Two motor-driver chips on a rover's circuit board need cooling without a fan, inside a box with a few open holes. 1,000 coolers a year.

Datum: the centre of the chip's top face.

- Top face: 16 mm along x, 17.2 mm along y. The chip's leads stick out beyond both x ends and must stay clear.
- Heat: about 0.5 W in steady driving, 2 W for up to 5 seconds when a track jams.
- Allowed rise of the cooler over the air: 40 K.
- Room: a servo may hang from x = +10.6 onward. The second chip's centre is 28 mm away along y. Cables pass 29 mm above.
- There are no screw holes near the chip, and the rover gets knocked about.

Half a watt in still air needs surface more than mass. The chip's bare top has 275 mm²; five fins raise that to about 2,200 mm². At 10 W/m²K this sheds 0.5 W with a rise of about 23 K. A jam adds 10 J, which warms the 4 g of metal by less than 3 K.

The shape is constant along one axis, so it is sawn from an extruded section of aluminium 6063, tumbled and black anodised.

- It is 16 mm wide, flush with the chip, so it never overhangs the leads.
- It is 20 mm long, which leaves 8 mm to its neighbour.
- Fins 1.2 mm thick stand 8 mm above a 2 mm base, with 2.5 mm between them for air.

The base is plain and flat, because thermal adhesive holds it. At about 4 g it pulls little on that bond.

The model, in build123d:

```python
"""Heat sink."""

from build123d import *

SINK_W, SINK_L, SINK_H, SINK_BASE, SINK_FIN, SINK_FINS = 16.0, 20.0, 10.0, 2.0, 1.2, 5


def sink_outline():
    """The heat sink's extruded section: a base and five fins."""
    step = (SINK_W - SINK_FIN) / (SINK_FINS - 1)
    corners = [(SINK_W / 2, 0), (-SINK_W / 2, 0)]
    for k in range(SINK_FINS):
        x = k * step - SINK_W / 2
        corners += [(x, SINK_BASE)] * (k > 0) + [(x, SINK_H), (x + SINK_FIN, SINK_H)] + [(x + SINK_FIN, SINK_BASE)] * (k < SINK_FINS - 1)
    return corners[::-1]


with BuildPart() as sink:
    with BuildSketch(Plane.XZ):
        Polygon(*sink_outline(), align=None)
    extrude(amount=SINK_L / 2, both=True)

result = sink.part
```
